Inside a 1.26 m reception robot, three decks carry the electronics and the neck. Eight equal posts hold them apart, four in each tier.

- Clear distance between two decks: 365 mm.
- Each deck is 4 mm thick and has a 6.6 mm hole on the post's axis.
- The units on the decks leave a 22 mm square round that axis.

There are no braces, so the posts alone keep the tower from swaying. The worst case is a visitor who pushes the head with 100 N. In the lower tier that gives each post up to 510 N along its axis, in pull or push, and 25 N sideways. The place is dry and indoors. Volume is 800 a year.

Without braces, the end joints must carry bending: 25 N × 182 mm = 4.6 N m at each end. A wide, square end face drawn hard against the deck can do that. At 3 kN of clamping, less the 510 N pull, a 20 mm face holds about 2,490 × 20/6 = 8 N m before an edge lifts.

Stock 20 × 20 mm slotted aluminium profile suits this. Its 5 mm core hole is the tapping size for M6, so each end is tapped 16 mm deep without drilling. An M6 × 16 screw through the 4 mm deck engages 12 mm. Bending stress is about 6 MPa, and the pull adds 3 MPa.

The only work is a square cut to 365 mm and two threads. The slots come with the profile and stay empty.

The part in CadQuery (millimetres):

```python
"""Frame post. Each screw draws a deck on to the post's own end."""

import cadquery as cq

POST_W, POST_R, POST_CORE, POST_TAP, POST_L = 20, 1.5, 5, 16, 365  # 20 x 20 aluminium profile with 6 mm slots
POST_SLOT = [(3, 10), (3, 8.2), (5.5, 8.2), (5.5, 6.9), (2.8, 4.2)]  # half of one slot, from its mouth to its floor

slot = (
    cq.Workplane("XY")
    .polyline(POST_SLOT[::-1] + [(-x, y) for x, y in POST_SLOT])
    .close()
    .extrude(POST_L)
)

post = (
    cq.Workplane("XY")
    .box(POST_W, POST_W, POST_L, centered=(True, True, False))
    .edges("|Z")
    .fillet(POST_R)
)
for i in range(4):
    post = post.cut(slot.rotate((0, 0, 0), (0, 0, 1), 90 * i))

result = (
    post.faces(">Z").workplane(origin=(0, 0, 0)).hole(POST_CORE)
    .faces(">Z").workplane(origin=(0, 0, 0)).hole(6, POST_TAP)  # M6
    .faces("<Z").workplane(origin=(0, 0, 0)).hole(6, POST_TAP)
)
```
